Front body of a 45 mm wide contactor: it holds the fixed contacts, guides the sliding carrier and parts the poles. Sizes in mm: x back from the cover's face, y and z from centre.

- Eight contacts: screws at y 17.4, 8.7, 0, −8.7, z ±16.8; plates x 11 to 12.5, under an arc shield; 4.5 collars behind. Blades 1.5 thick, 5.5 over barbs, centred z ±9.2, end at x 21.95; outer faces y 20.5, 11.8, 3.1, −13.8.
- Carrier: x 14 to 22, y −20 to 17, z ±5; slides 3 toward +y. Rearward arm: y −20 to −14.4, z ±2.5.
- Cover: hooked side tabs to x 11, z ±8.4.
- Base: joint x 31, lips to x 27; windowed tongues y 17.4 and −8.7, z ±21.
- Bobbin: 7.2 wide towers, y −17.4.
- Coil terminals, held by the bobbin: legs run back at y −20.4 to −17.4, z ±11.1 to ±12.6. A plug-in suppressor's sprung blade enters from the front on each leg's inner side, y −20.5 to −18.5.
- Wires from above and below; IP20.
- 400 V, 8 kV impulse, arcs, 55 °C, damp.
- 1,000,000 yearly.

This body insulates live metal, locates it and stands near arcs, so I mould it in flame-retardant PA6 with 30% glass. Four slides form the wire bays and side faces.

Main chambers are 6.2 mm wide, leaving 2.5 mm walls at the floor. The fourth is 2 mm wider for its offset blades. A 4.48 mm hole locates each 4.5 mm collar. The blade goes between a rib and the end wall, about 5 mm apart, where its 5.5 mm barbs bite. Its end stands in a 1.6 mm slot.

The carrier's channel is 10.3 mm high and open in front, so the carrier goes in before the contacts. Slots vent the main chambers rearward through the screw wells. A sill behind the terminals narrows the wire openings against a finger. Four barbs take the base's tongues, and their 12 degree faces wedge the joint tight.

An 8 kV impulse asks for 8 mm of air. I estimate 6.4 mm between main poles, so only a type test could clear it.

The model, in build123d:

```python
"""Housing."""

from math import radians, tan
from build123d import *

WIDTH = 45
SIDE = WIDTH / 2
DRAFT, WALL, CORNER, EDGE_R, PLAY = 0.5, 1.2, 0.6, 0.3, 0.2
RUNNING, END_ROOM = 0.3, 0.5  # the carrier's play in its guides and beyond its stroke
PITCH = 8.7
MAIN_Y, AUX_Y, COIL_Y = (2 * PITCH, PITCH, 0), -PITCH, -2 * PITCH
POLE_Y = (*MAIN_Y, AUX_Y)
FIN_Y = tuple(y - PITCH / 2 for y in POLE_Y)
SCREW_Z, COIL_SCREW_Z = 16.8, 17.6
COVER_T, COVER_Z, SEAM = 1, 23.4, 0.15
TAB_X, TAB_Z, TAB_T, TAB_R, NOTCH_X, NOTCH_Z = 11, 8.4, 0.7, 1.1, 8.5, 3.7
CATCH_X, CATCH_Z, CATCH = (9, 10.5), (4.7, 7.2), 0.6
CATCH_LEAN = tan(radians(12))  # catches and barbs wedge their joints tight and lock by friction
PROBE_Y = (-20.5, -18.5)
PROBE_Z = (10.2, 12.6)
FIN_Z, FIN_SLOPE_X, FIN_X, FIN_END_Z, FIN_NOSE, BAY_W = 26, 20.7, 23, 24.6, 0.8, 7.85
STEP_Z, JOINT_X, HOUSING_X = 22.5, 27, 30.9
SPUR_W, SPUR_Z, SPUR_GROOVE, SPUR_LEAN = 3, 23, 1.3, 0.2
PANEL_AT, PANEL = (4.5, 11.2), (5, 3.1)
SCALLOP_X, SCALLOP = (1.2, 4.5), 0.4
SHELF_X, FLOOR_X, LEDGE_Z, ROOM_Y = 12.5, 22.15, 20.3, 21.15
CHAMBER_W, CHAMBER_Z, COIL_FLOOR_Z, SILL_T = 6.2, 11.7, 13.5, 1
AUX_SHIFT, COIL_WALL = 2, 2  # the auxiliary contacts stand off from the third pole, into the coil's bay
AUX_WALL_Y = AUX_Y - CHAMBER_W / 2 - AUX_SHIFT
CHAMBERS = [*((y - CHAMBER_W / 2, y + CHAMBER_W / 2) for y in MAIN_Y), (AUX_WALL_Y, AUX_Y + CHAMBER_W / 2)]
COIL_CHAMBER = (COIL_Y - CHAMBER_W / 2, AUX_WALL_Y - COIL_WALL)
VENT_X, VENT_Z, VENTS = 18, 13.3, [(y - 1.9, y - 0.3) for y in MAIN_Y]
BARB_X, BARB_W, BARB, LATCH_Y = (16, 18.6), 2.6, 0.9, (2 * PITCH, AUX_Y)
BASE_Z = 22.1
INNER_X = 51.8
STROKE, GAP = 3, 2
WIPE = STROKE - GAP
STRIP_T = 1.5
PLATE_W = 7
SNUG = 0.02
COLLAR_D = 4.5
PLATE_X = SHELF_X - STRIP_T
BLADE_Z = (6.8, 11.6)
CONTACT_X = 17.5
TIP_Z = 9
TIP_T = 0.5
BRIDGE_W = 5
BLADE_FACE = CHAMBER_W / 2 - STRIP_T  # from the middle of its pole
BRIDGE_SHUT = BLADE_FACE - 2 * TIP_T
SPRING_L = 3.2
POLES = [*((y, 1, y + BRIDGE_SHUT - GAP, SPRING_L) for y in MAIN_Y), (AUX_Y - AUX_SHIFT, -1, AUX_Y - AUX_SHIFT - BRIDGE_SHUT, SPRING_L - WIPE)]
LEG_Z = 11.1
LEG_W = 3
LEG_OFF = -1.5
POST_Z = 2.5
BAR_Z = 5
ARM_Y = (-20, -14.4)
BAR_END = 2 * PITCH + CHAMBER_W / 2
STACK = 11
LEG = 10
YOKE = 5
CORE_BACK = 19.5
BOBBIN_Y = (-5.5, CORE_BACK - YOKE)
CHEEK_T = 1.2
CHEEK_X = 12
BARREL = (STACK + 2.6, LEG + 2.6)
MAGNET_X = INNER_X - CHEEK_X
TOWER_Z = (COIL_FLOOR_Z + RUNNING, 21)


def about(middle, size):
    return middle - size / 2, middle + size / 2


def opened(size, depth):
    """The mouth of a drafted pocket that has this size at its floor."""
    return size + 2 * depth * tan(radians(DRAFT))


def widened(limits, depth):
    return about(sum(limits) / 2, opened(limits[1] - limits[0], depth))


def boss(x, y, z, draft=DRAFT, radius=0, mode=Mode.ADD):
    """Extrudes the rectangle y by z from x[0] to x[1], narrowing by the draft."""
    with BuildSketch(Plane((x[0], sum(y) / 2, sum(z) / 2), x_dir=(0, 1, 0), z_dir=(x[1] - x[0], 0, 0))) as outline:
        Rectangle(abs(y[1] - y[0]), abs(z[1] - z[0]))
        if radius:
            fillet(outline.vertices(), radius)
    extrude(outline.sketch, abs(x[1] - x[0]), taper=draft, mode=mode)


def pocket(x, y, z, draft=DRAFT, radius=0):
    boss(x, y, z, draft, radius, Mode.SUBTRACT)


def profile(*corners):
    """A face through corners (u, v), rounded where one is given as (u, v, radius)."""
    with BuildSketch() as outline:
        Polygon(*[c[:2] for c in corners], align=None)
        for u, v, radius in (c for c in corners if len(c) == 3):
            fillet(outline.vertices().sort_by_distance((u, v, 0))[0], radius)
    return outline.sketch


def tab_outline(grow=0):
    """The cover's notched side tab; grown, its seat in the housing."""
    x, z, notch_x, notch_z = TAB_X + grow, TAB_Z + grow, NOTCH_X + grow, NOTCH_Z - 2 * grow
    return profile((0, -z), (x, -z, TAB_R + grow), (x, -notch_z), (notch_x, -notch_z + grow),
                   (notch_x, notch_z - grow), (x, notch_z), (x, z, TAB_R + grow), (0, z))


def catch_outline(side, lean, grow=0):
    """The ramped catch inside a tab; grown, its notch in the housing, which stays blind to keep the live contacts shut in."""
    (heel, toe), root, crest = CATCH_X, side * (SIDE - TAB_T), side * (SIDE - TAB_T - CATCH)
    return profile((heel, root), (toe + grow, root), (heel + 0.4 + grow, crest), (heel + CATCH * lean, crest))


def wire_bays(ys, floor_z, to_x):
    with BuildSketch(Plane.YZ) as bays:
        with Locations(*[(y, (FIN_Z + floor_z) / 2) for y in ys]):
            Trapezoid(BAY_W, FIN_Z - floor_z, 90 - DRAFT, rotation=180)
    extrude(bays.sketch, to_x, dir=(1, 0, 0), mode=Mode.SUBTRACT)

with BuildPart() as housing:
    # Upper half: side outline, then the bays that leave six fins
    with BuildSketch(Plane.XZ):
        add(profile((COVER_T, 0), (HOUSING_X, 0), (HOUSING_X, STEP_Z, 0.5), (FIN_X, STEP_Z), (FIN_X, FIN_END_Z),
                    (FIN_SLOPE_X, FIN_Z), (0, FIN_Z, FIN_NOSE), (0, COVER_Z + SEAM), (COVER_T, COVER_Z + SEAM)))
    extrude(amount=SIDE, both=True)
    wire_bays(POLE_Y, CHAMBER_Z, SHELF_X)
    wire_bays([COIL_Y], COIL_FLOOR_Z, SHELF_X)
    wire_bays(POLE_Y, LEDGE_Z, JOINT_X)
    wire_bays([COIL_Y], STEP_Z, JOINT_X)
    pocket((HOUSING_X, JOINT_X), (COIL_Y, SIDE), (LEDGE_Z, FIN_Z), 0)
    fillet(housing.edges().filter_by(Axis.X).group_by(Axis.Z)[-1], EDGE_R)
    # A sill behind the terminals and the cover's guards leave a window for wires, not fingers (IP20, IEC 60529)
    boss((SHELF_X, SHELF_X + SILL_T), (-SIDE, SIDE), (LEDGE_Z, SPUR_Z), 0)
    # Grooved spurs with slanted ends behind the fins
    for a, b in [(SIDE - SPUR_W / 2, SIDE), *(about(y, SPUR_W) for y in FIN_Y[:3]), (FIN_Y[3], FIN_Y[3] + SPUR_W / 2)]:
        with BuildSketch(Plane.XZ.offset(-b)):
            add(profile((FIN_X - SPUR_LEAN, LEDGE_Z), (JOINT_X, LEDGE_Z), (JOINT_X, BASE_Z), (JOINT_X - SPUR_LEAN, SPUR_Z), (FIN_X, SPUR_Z)))
        extrude(amount=b - a)
    for y in FIN_Y:
        pocket((FIN_X, JOINT_X), about(y, SPUR_GROOVE), (BASE_Z, SPUR_Z), 0)
    # Arc chambers, the shaft that the coil's legs stand in, and the carrier's guide
    deep = FLOOR_X - COVER_T
    for y in [*CHAMBERS, COIL_CHAMBER]:
        pocket((COVER_T, FLOOR_X), widened(y, deep), widened((-CHAMBER_Z, CHAMBER_Z), deep))
    pocket((COVER_T, SHELF_X), widened(COIL_CHAMBER, deep), (0, COIL_SCREW_Z))
    pocket((COVER_T, FLOOR_X), (COIL_Y, -COIL_Y), about(0, opened(2 * BAR_Z + RUNNING, deep)))
    # Each blade's barbs bite between a rib and the chamber's end wall, and its end stands in a slot
    for y, way, _, _ in POLES:
        face = y + way * BLADE_FACE
        boss((FLOOR_X, PLATE_X), (face, y + way * PLATE_W / 2), (BAR_Z + RUNNING / 2, BLADE_Z[0] - 0.1))
        boss((FLOOR_X, CONTACT_X + BRIDGE_W / 2 + END_ROOM), (face - way * 0.1, face - way * WALL), (BLADE_Z[0] + 1, CHAMBER_Z + PLAY))
    # A rib and the coil's leg make the socket for a suppressor's sprung blade
    boss((FLOOR_X, PLATE_X), (-ROOM_Y, PROBE_Y[1]), (PROBE_Z[0] - WALL, PROBE_Z[0]))
    # From behind: room for the coil, ways for the carrier's arm and the bobbin's towers, screw wells
    pocket((HOUSING_X, JOINT_X), (-ROOM_Y, ROOM_Y), (-FIN_Z, FIN_Z))
    pocket((HOUSING_X, FLOOR_X + WALL), (-ROOM_Y, ROOM_Y), (-CHAMBER_Z, CHAMBER_Z))
    pocket((FLOOR_X + WALL, FLOOR_X), (-BAR_END, ARM_Y[1] + STROKE + END_ROOM), about(0, 2 * (POST_Z + PLAY)), 0)
    pocket((HOUSING_X, SHELF_X), (-ROOM_Y, 2 * COIL_Y + ROOM_Y), (COIL_FLOOR_Z, STEP_Z - 1.1))
    pocket((HOUSING_X, SHELF_X), about(COIL_Y + LEG_OFF, opened(LEG_W + PLAY, HOUSING_X - SHELF_X)), (LEG_Z - 2 * PLAY, COIL_SCREW_Z))
    pocket((HOUSING_X, FIN_X), (-ROOM_Y, FIN_Y[-1] - 0.3), (TOWER_Z[1], FIN_Z))
    for y in POLE_Y:
        pocket((JOINT_X, SHELF_X + 1.5), about(y, PITCH - WALL - PLAY), (CHAMBER_Z + WALL, LEDGE_Z - 1), radius=CORNER)
    # The main chambers vent rearward through the screw wells
    for y in VENTS:
        pocket((SHELF_X, VENT_X), y, (TIP_Z, VENT_Z))
    # A snug hole locates each contact by its collar; the barbs hold it
    with Locations(*[Plane((SHELF_X, y, SCREW_Z), z_dir=(-1, 0, 0)) for y in POLE_Y]):
        Hole((COLLAR_D - SNUG) / 2, 2)
    # A rib shuts the bobbin in; barbs take the base's tongues
    boss((FLOOR_X + WALL, MAGNET_X - CHEEK_X - PLAY), (BOBBIN_Y[1] - CHEEK_T, SIDE - 0.5), about(BARREL[1] / 2, WALL))
    with BuildSketch(*[Plane.XZ.offset(-y) for y in LATCH_Y]):
        add(profile((BARB_X[0], LEDGE_Z), (BARB_X[1], LEDGE_Z), (BARB_X[0] + 0.7, LEDGE_Z + BARB),
                    (BARB_X[0] + BARB * CATCH_LEAN, LEDGE_Z + BARB)))
    extrude(amount=BARB_W / 2, both=True)
    # Side faces: seat and catch for the cover's tab, a shallow panel, and a scallop inside the outer fin
    with BuildSketch(Plane.XZ.offset(SIDE), Plane.XZ.offset(-SIDE)):
        add(tab_outline(SEAM))
    extrude(amount=TAB_T, both=True, mode=Mode.SUBTRACT)
    with BuildSketch(Plane.XZ.offset(SIDE), Plane.XZ.offset(-SIDE)):
        with Locations(PANEL_AT):
            RectangleRounded(*PANEL, 0.5)
    extrude(amount=SEAM, both=True, mode=Mode.SUBTRACT)
    for side in (-1, 1):
        with BuildSketch(Plane.XY.offset(CATCH_Z[0] - PLAY)):
            add(catch_outline(side, 0, PLAY))
        extrude(amount=CATCH_Z[1] - CATCH_Z[0] + 2 * PLAY, dir=(0, 0, 1), mode=Mode.SUBTRACT)
    with BuildSketch(Plane((sum(SCALLOP_X) / 2, 0, FIN_Z))):
        with Locations((0, COIL_Y - 2), (0, 2 - COIL_Y)):
            RectangleRounded(SCALLOP_X[1] - SCALLOP_X[0], BAY_W + 2 * SCALLOP - 4, 1)
    extrude(amount=COVER_Z - FIN_Z, mode=Mode.SUBTRACT)
    mirror(about=Plane.XY)

result = housing.part
```
